- Front cover of an upright ball-screw axis. It keeps drips and broken plastic off screw and rails. Ten axes ride on a wheel.
- Datum: the screw's axis, with x pointing forward and z up from the body's lower end. The body is 700 mm long.
- The cover rests at x = 34 mm on a foot block (z = 0 to 24) and a head block (z = 613 to 700). There is no support between them. Each block has two M4 threads for the cover, at y = ±22 mm and 12 mm from the body's end.
- The foot's plate, below z = 0, reaches forward to x = 38 mm, and the head's flange, above z = 700 mm, to x = 52 mm. The cover goes in between them.
- A carriage runs behind it, with its front at x = 27 mm and its screw heads reaching x = 31 mm. Two bars reach forward past the cover's edges, with inner faces at y = ±45 mm. They carry a table whose back is at x = 40 mm.
- The table sweeps z = 38 to 598 mm, and 2 mm lower in an overrun.
- The wheel turns at 33 rpm, with the cover 814 mm from its axis and facing outward.
- 200 a year, in a damp hall.

The cover lives in a slot: carriage behind, table in front, a bar at each edge. A strip 88 mm wide clears the bars by 1 mm a side. At 4 mm thick it ends at x = 38 mm, 2 mm behind the table.

The wheel's turning throws it outward at about 1 g. That pulls it off the blocks, so only the screws hold it, 676 mm apart. The strip weighs 0.9 kg a metre and bows by up to 0.8 mm. The table still clears it by 1.2 mm.

Four M4 screws sit 11.5 mm from the strip's ends. Their heads stand out further than 2 mm, but there the table never reaches them.

The section is the same all along, with both front edges bevelled down to 2 mm. Extruded 6063 gives that shape without milling. The strip is sawn, drilled and anodised against the damp. The foot's plate and the head's flange stand 700 mm apart, and a strip of that length would have no end play: sawn slightly long, it wouldn't go in. So it is 699 mm long, which leaves 0.5 mm at each end.

CAD program (FreeCAD, mm):

```python
"""Module cover. Here x = 0 is its back, which lies 34 mm in front of the screw's axis; y and z are as in the brief."""

import FreeCAD as App
import Part
from FreeCAD import Vector

UP = Vector(0, 0, 1)
IN = Vector(-1, 0, 0)
M4_CLEAR = 4.5
BODY_L = 700
END_PLAY = 0.5  # at each end, so that a strip sawn slightly long still goes in
COVER_T = 4
COVER_HALF = 44


def grid(xs, ys, zs):
    return [Vector(x, y, z) for x in xs for y in ys for z in zs]


def both(v, middle=0):
    return middle - v, middle + v


def mirrored(half):
    """An outline that is symmetric about its first axis."""
    return [*half, *[(u, -v) for u, v in reversed(half) if v]]


def layer(points, z0, z1):
    corners = [Vector(x, y, z0) for x, y in points]
    outline = Part.makePolygon(corners + corners[:1])
    return Part.Face(outline).extrude(UP * (z1 - z0))


COVER_SECTION = mirrored([(0, COVER_HALF), (2, COVER_HALF), (COVER_T, COVER_HALF - 8)])
COVER_BOLTS = grid([COVER_T], both(22), (12, BODY_L - 12))
thickness = BODY_L - 2 * END_PLAY

part = layer(COVER_SECTION, END_PLAY, END_PLAY + thickness)
holes = [Part.makeCylinder(M4_CLEAR / 2, COVER_T, p, IN) for p in COVER_BOLTS]

result = part.cut(holes)
Part.show(result)
```
